- Holds down one long edge of a sliding hatch in the roof of a dark enclosure, and keeps light out along that edge.
- Datum: the top of the hatch frame (z = 0) and the frame's outer edge (y = 0). The frame is 465 long.
- Hatch: stainless sheet, 2 thick, lying on the frame. Its edge runs at y = 14.5, and it slides 75 by hand. Shut, it takes up 325 of the frame's length; a fixed aluminium cover, also 2 thick and with its edge at y = 14.5, takes up the other 140.
- The frame has Ø4.5 holes at y = 7, at mid-length and 210 to each side, with M4 threads beneath.
- A microscope swings over the frame, its lowest edge at z = 8.
- It comes off from above for service.
- Dry nitrogen below, room air above.
- 200 a year, for two opposite edges.

Steel sheet slides on this edge by hand and without grease, so I use black acetal. It runs dry and reflects little.

The section is a 20 × 5 mm strip with one rebate, 6 mm wide and 2.3 mm high, milled along its inner edge. The 2 mm hatch has 0.3 mm of play under the lip and 0.5 mm beside it. The lip covers the sheet by 5.5 mm, so light has to pass a long, thin gap. The lip itself is 2.7 mm thick.

The strip is as long as the frame, 465 mm, so the edges of hatch and fixed cover are both covered, along the whole frame, when the hatch is shut. At 5 mm high it leaves the microscope 3 mm.

Three countersunk M4 screws lie flush in the 14 mm heel, where nothing can catch the swinging microscope. The holes are symmetrical about the middle, so the same strip, turned round, serves the opposite edge.

The part in CadQuery (millimetres):

```python
"""Hatch guide."""

import cadquery as cq


def row(count, pitch, middle=0):
    return [middle + (k - (count - 1) / 2) * pitch for k in range(count)]


CLEAR = {3: 3.4, 4: 4.5, 5: 5.5, 6: 6.6, 8: 9, 10: 11}
SUNK_HEAD = 2.24  # ISO 10642, in diameters
HATCH_XS = (-325, 140)
SLIDE_T = 2
GUIDE_W = 20
GUIDE_LIP = 6
GUIDE_H = 5
GUIDE_SCREWS = row(3, 210)


length, heel = HATCH_XS[1] - HATCH_XS[0], GUIDE_W - GUIDE_LIP
guide = (
    cq.Workplane("YZ")
    .polyline([(0, 0), (heel, 0), (heel, SLIDE_T + 0.3), (GUIDE_W, SLIDE_T + 0.3), (GUIDE_W, GUIDE_H), (0, GUIDE_H)])
    .close()
    .extrude(length / 2, both=True)
    .faces(">Z")
    .workplane(origin=(0, 0, GUIDE_H))
    .pushPoints([(x, 7) for x in GUIDE_SCREWS])
    .cskHole(CLEAR[4], SUNK_HEAD * 4, 90)
)

result = guide
```
